The forearm of a robot rolls on a hollow spindle inside a greased housing. Leads and hoses, 62 mm across in all, pass through its middle. This part carries the passage out through the back of the housing and turns with the spindle.

- In front: a gear with a flat floor, the datum, in a recess of 110 mm. Ten M5 cap screws on a 97 mm circle go through that floor, and their heads are to bear on this part. Two end in the spindle, and eight pass through it into the forearm.
- Behind: a fixed rotary seal for an 80 mm shaft, 109 to 119 mm from the floor.
- Speed: up to 331 deg/s, ±200 degrees.
- The leads twist and rub inside, so no sharp edges.

One per robot, 300 a year.

I make this as a flanged tube, turned from C45. Where the seal runs it is induction hardened to at least 45 HRC, so that the lip wears no groove, and then ground. The seal fixes the outside at 80 mm. A 72 mm bore leaves a 4 mm wall and 5 mm of room all round the bundle, and the tube carries no load beyond the seal's drag.

The flange fills the gear's 110 mm recess with 0.04 mm of play, so it centres the tube for the seal without a separate pilot. It is 6 mm thick and has ten 5.5 mm holes. All ten screws clamp through it, so it acts as their common washer. Their heads are 8.5 mm across and clear the tube by about 4 mm, which leaves room for a hexagon key alongside.

At 123 mm long, the tube ends 4 mm past the seal. The bore's ends are chamfered for the leads.

The chamfer outside, at the tube's rear end, is larger than the others. The seal is pushed on from behind, lip first, and wants an end 4.5 mm smaller than the shaft, at 30 degrees or less. A chamfer of 1 mm at 45 degrees would give only 2 mm, so the lip could catch and fold. This one is therefore 2.25 mm deep and 3.9 mm long, which is 30 degrees. It still ends behind the seal and leaves a rim of 0.7 mm beside the bore's chamfer.

The part in CadQuery (millimetres):

```python
"""Tail tube."""

import cadquery as cq

SLIP = 0.04  # off the diameter of a shaft or pilot that is slid in
CLEARANCE = {3: 3.4, 4: 4.5, 5: 5.5, 6: 6.6, 8: 9, 10: 11, 12: 13.5, 16: 17.5}
HUB_REAR = 76
BEARING_4, BEARING_4_X, BEARING_4_CIRCLES, SPINDLE_SCREW = (80, 165, 22), -68, (97, 148), 5  # as sold, with ten holes for M5 in each ring
SPINDLE_D = 110
SPINDLE_BORE = 72
RING_4_WEB = 8
SEAL_4_REAR = (80, 100, 10)
SEAL_LEAD_IN = (2.25, 3.9)  # depth and length of the chamfer over which the seal's lip is pushed on: 30 degrees

TAIL_X = BEARING_4_X + BEARING_4[2] + RING_4_WEB
FLANGE = 6
CHAMFER = 1

end = HUB_REAR + 9 - TAIL_X
flange_r = (SPINDLE_D - SLIP) / 2
tube_r = (SEAL_4_REAR[0] - SLIP) / 2
bore_r = SPINDLE_BORE / 2
deep, long = SEAL_LEAD_IN

# The half section (radius, height)
profile = [
    (bore_r + CHAMFER, 0),
    (flange_r - CHAMFER, 0),
    (flange_r, CHAMFER),
    (flange_r, FLANGE - CHAMFER),
    (flange_r - CHAMFER, FLANGE),
    (tube_r, FLANGE),
    (tube_r, end - long),  # the seal's lead-in
    (tube_r - deep, end),
    (bore_r + CHAMFER, end),
    (bore_r, end - CHAMFER),
    (bore_r, CHAMFER),
]
piece = cq.Workplane("XZ").polyline(profile).close().revolve(360, (0, 0, 0), (0, 1, 0))

screw_holes = (
    cq.Workplane("XY")
    .polarArray(BEARING_4_CIRCLES[0] / 2, 0, 360, 10)
    .circle(CLEARANCE[SPINDLE_SCREW] / 2)
    .extrude(FLANGE)
)

result = piece.cut(screw_holes)
```
